Links a robot's last joint to its tool flange. It shows on the outside, 78 mm across.

- Datum: the joint's output face; angles from the zero mark, seen from the joint.
- Joint side: 54 mm pilot, 2.5 mm high. Eight M3 screws on a 64 mm circle; one 4 mm dowel, midway between two of them, 4 mm into this part.
- Tool side, 12.5 mm from the datum: the flange bears from 53 to 73 mm diameter. Eight M3 on a 61 mm circle at 22.5° and every 45° on; two 4 mm dowels on 63 mm at 45° and 225°, 4 mm into this part.
- A circuit board, 52 mm across, sits on the tool side with four M2.5 on a 45 mm circle, at 10.5° and every 90° on, midway between its eight lamps. Its copper must not touch metal.
- Harness plugs pass through the middle.
- 28 N m peak torque; splashes.
- 800 a year.

Both faces must be parallel and true to one axis, so the ring is turned from 6061-T6, then drilled from both sides and anodised.

- A 54 mm recess takes the joint's pilot. It is 6 mm deep and leaves a 6.5 mm floor for the board's M2.5 threads. A 38 mm bore lets the plugs through.
- Blind holes from the two faces would meet in 12.5 mm: a dowel hole 4.6 mm deep and a screw hole 8.5 mm deep add up to 13.1. The joint's whole pattern is therefore turned by 10°. Its screws lie at 10° and every 45° on, clear of the tool side's dowels and screws.
- Each joint screw carries about 28 / (8 × 0.032) = 110 N at peak torque.
- Under the board the floor is relieved by 1 mm. Lands 4.5 mm wide remain at the four screws, and the pockets' round corners widen them to 6.8 mm at the board's edge. Over this whole shape the board can be kept free of copper.

The model, in build123d:

```python
"""Tool ring."""

import math
from collections import namedtuple
from build123d import *

SLIP = 0.04
LEAD = 0.4
PITCH = {1.6: 0.35, 2: 0.4, 2.5: 0.45, 3: 0.5, 4: 0.7, 5: 0.8, 6: 1}
DOWEL_D = 4
DOWEL_IN_LINK = 4
BOARD_T = 1.6
MARK_D, MARK_LENGTH, MARK_DEPTH = 1.5, 3, 0.4  # zero marks
LINK_FLANGE_T = 8
SEAL_W = 2.5
SHIELD_T = 6
BELL_SPIGOT = 1.5
BELL_FLANGE_T = 3
BELL_WALL = 3
TUBE_BEARING_W = 4
HUB_TOP = 11.2
CLUTCH_SPRING_H = 1.6
TRACK_T = 1.5
READ_GAP = 1.3
ENCODER_HUB_T = 5
ENCODER_HUB_LIP = 0.8
OUTPUT_SHIM = (5.1, 5.95, 0.9)
PILLAR_LOW = 14
TUBE_BEARING_Z = HUB_TOP - TUBE_BEARING_W
ENCODER_HUB_Z = PILLAR_LOW + BOARD_T + READ_GAP + TRACK_T
CAP_SCREW_IN = 4


class JointSize:
    """The sizes of a joint."""

    def __init__(self, name, **sizes):
        self.name = name
        vars(self).update(sizes)
        self.skirt_r = self.reducer_r + 1
        self.seal_r = self.reducer_r + SEAL_W
        self.circle_r = self.reducer_r - 3
        self.bell_r = self.stator_r + BELL_WALL
        self.lug_r = self.bell_r + 4
        self.web_r = self.bell_r + SLIP / 2
        self.stator_z = self.reducer_top + SHIELD_T + BELL_SPIGOT
        self.web_z = self.stator_z + BELL_FLANGE_T
        self.bush_z = self.tube_foot - 1
        self.tube_top = self.bell_top + ENCODER_HUB_Z + ENCODER_HUB_T - ENCODER_HUB_LIP - OUTPUT_SHIM[2]
        self.shaft_top = self.bell_top + TUBE_BEARING_Z - 0.5
        self.cap_circle_r = self.r - CAP_SCREW_IN
        self.clutch_fitted = CLUTCH_SPRING_H - (self.clutch_springs - 1) * self.clutch_strip


SMALL = JointSize(
    "Small", r=39, axis_z=53, branch=49, top=97.5, ring_w=8,
    bore_r=35.5, reducer_r=35, ring_top=19, reducer_top=28.5, race_r=25, race_depth=3, spline_r=25, spline_circle_r=22, flexspline_r=17.5,
    pilot_r=27, spigot_r=24, tube_foot=2, hub_top=11, stator_r=25, rotor_r=15, stack=10, bell_top=62,
    screws=8, screw_length=25, spline_screws=8, spline_screw_length=8, spline_thread=7,
    dowel_angle=22.5, notch_angle=-4, lug_angles=(22.5, 67.5), lug_dowel_angle=12.5, lug_screw=3, lug_hole=3.6, web_face_r=35,
    rated=14, peak=28, motor_torque=0.25, amps=2, stator_grams=115, rotor_grams=32,
    clutch_springs=1, clutch_strip=0.3, clutch_force=30, clutch_free=3, clutch_grams=0.5)
TOOL_RING_T = 12.5
TOOL_RING_BORE_R = 19
TOOL_BOARD_SCREW_R = 22.5
TOOL_SCREW_R = 30.5
TOOL_DOWEL_R = 31.5
TOOL_DOWEL_ANGLE = 45
TOOL_SEAT_ANGLE = 10
RELIEF_R, RELIEF_DEPTH, RELIEF_LAND_W = 27, 1, 4.5  # under the tool board
LAMPS, LAMP_ANGLE = 8, -12
DOWN = (Align.CENTER, Align.CENTER, Align.MAX)


def polar(r, angle):
    return r * math.cos(math.radians(angle)), r * math.sin(math.radians(angle))


def circle_of(r, count, start=None):
    """Evenly spaced spots; unless a start is given they straddle the x axis."""
    return [polar(r, (180 / count if start is None else start) + 360 * k / count) for k in range(count)]


def from_below(spots):
    """The same spots, for a face that looks down."""
    return [(x, -y) for x, y in spots]


def chamfered(points):
    """An outline whose corners (a, b, chamfer) are broken by that much."""
    out = []
    for k, p in enumerate(points):
        if len(p) == 2:
            out.append(p)
            continue
        for q in (points[k - 1], points[(k + 1) % len(points)]):
            share = p[2] / math.dist(p[:2], q[:2])
            out.append((p[0] + (q[0] - p[0]) * share, p[1] + (q[1] - p[1]) * share))
    return out


def half_section(points):
    """The sketch of a round piece, from corners (r, z) or (r, z, chamfer)."""
    with BuildSketch(Plane.XZ) as sketch:
        with BuildLine():
            Polyline(*chamfered(points), close=True)
        make_face()
    return sketch.sketch


def above(z):
    return Plane.XY.offset(z)


def below(z):
    return Plane((0, 0, z), x_dir=(1, 0, 0), z_dir=(0, 0, -1))


Holes = namedtuple("Holes", "kind face spots d depth through pitch", defaults=(0, False, None))


def pilot_of(holes):
    """Diameter and depth that are drilled before tapping or reaming."""
    if holes.kind == "tap":
        pitch = holes.pitch or PITCH[holes.d]
        return holes.d - pitch, holes.depth + 2 * pitch
    return holes.d - 0.2, holes.depth + 0.6


def drill(*patterns):
    """Cuts hole patterns in the part that is being built."""
    for holes in patterns:
        with Locations(*[holes.face.location * Pos(*spot) for spot in holes.spots]):
            if holes.kind == "sink":
                Cone(0, holes.d / 2, holes.d / 2, align=DOWN, mode=Mode.SUBTRACT)
                continue
            Cylinder(holes.d / 2, holes.depth, align=DOWN, mode=Mode.SUBTRACT)
            if holes.kind in ("tap", "ream") and not holes.through:
                d, depth = pilot_of(holes)
                Cylinder(d / 2, depth, align=DOWN, mode=Mode.SUBTRACT)


def output_spots(s):
    """The screws between a joint and its link; they straddle its dowel."""
    return circle_of(s.circle_r, s.screws, s.dowel_angle + 180 / s.screws)


def output_holes(s, face, depth=LINK_FLANGE_T, through=True):
    """The threads and the dowel hole by which a link takes a joint's output"""
    return [Holes("tap", face, output_spots(s), 3, depth, through),
            Holes("ream", face, [polar(s.circle_r, s.dowel_angle)], DOWEL_D, DOWEL_IN_LINK)]


def zero_marks(r, face, *angles):
    return Holes("flat", face, [polar(r + MARK_D / 2 - MARK_DEPTH, a) for a in angles], MARK_D, MARK_LENGTH)


TOOL_SEAT = Plane(Rot(0, 0, TOOL_SEAT_ANGLE))
TOOL_SCREWS = circle_of(TOOL_SCREW_R, 8)
TOOL_DOWELS = circle_of(TOOL_DOWEL_R, 2, TOOL_DOWEL_ANGLE)
TOOL_BOARD_ANGLE = -LAMP_ANGLE - 180 / LAMPS
TOOL_BOARD_SCREWS = circle_of(TOOL_BOARD_SCREW_R, 4, TOOL_BOARD_ANGLE)
TOOL_RING_PROFILE = [(TOOL_RING_BORE_R, -TOOL_RING_T, 1), (SMALL.r, -TOOL_RING_T, 0.2), (SMALL.r, 0, 0.3), (SMALL.pilot_r, 0, LEAD),
                     (SMALL.pilot_r, -6), (TOOL_RING_BORE_R, -6, 1)]
TOOL_RING_TOP_HOLES = [*output_holes(SMALL, TOOL_SEAT, 7.5, False), zero_marks(SMALL.r, above(0), 0)]
TOOL_RING_FOOT_HOLES = [Holes("tap", below(-TOOL_RING_T), TOOL_SCREWS, 3, 8), Holes("tap", below(-TOOL_RING_T), TOOL_BOARD_SCREWS, 2.5, 6.5, True),
                        Holes("ream", below(-TOOL_RING_T), from_below(TOOL_DOWELS), DOWEL_D, DOWEL_IN_LINK)]


def board_relief():
    """The sketch of the four pockets that keep the tool board's copper off the ring; it rests on a bare land at each screw"""
    with BuildSketch(below(-TOOL_RING_T)) as relief:
        Circle(RELIEF_R)
        with PolarLocations(0, 2, TOOL_BOARD_ANGLE, 180):
            Rectangle(3 * RELIEF_R, RELIEF_LAND_W, mode=Mode.SUBTRACT)
        fillet(relief.vertices().filter_by(lambda v: abs(v.Y) > 0.01), 3)
    return relief.sketch


with BuildPart() as ring:
    revolve(half_section(TOOL_RING_PROFILE), Axis.Z)
    extrude(board_relief(), RELIEF_DEPTH, dir=(0, 0, 1), mode=Mode.SUBTRACT)
    drill(*TOOL_RING_TOP_HOLES, *TOOL_RING_FOOT_HOLES)

result = ring.part
```
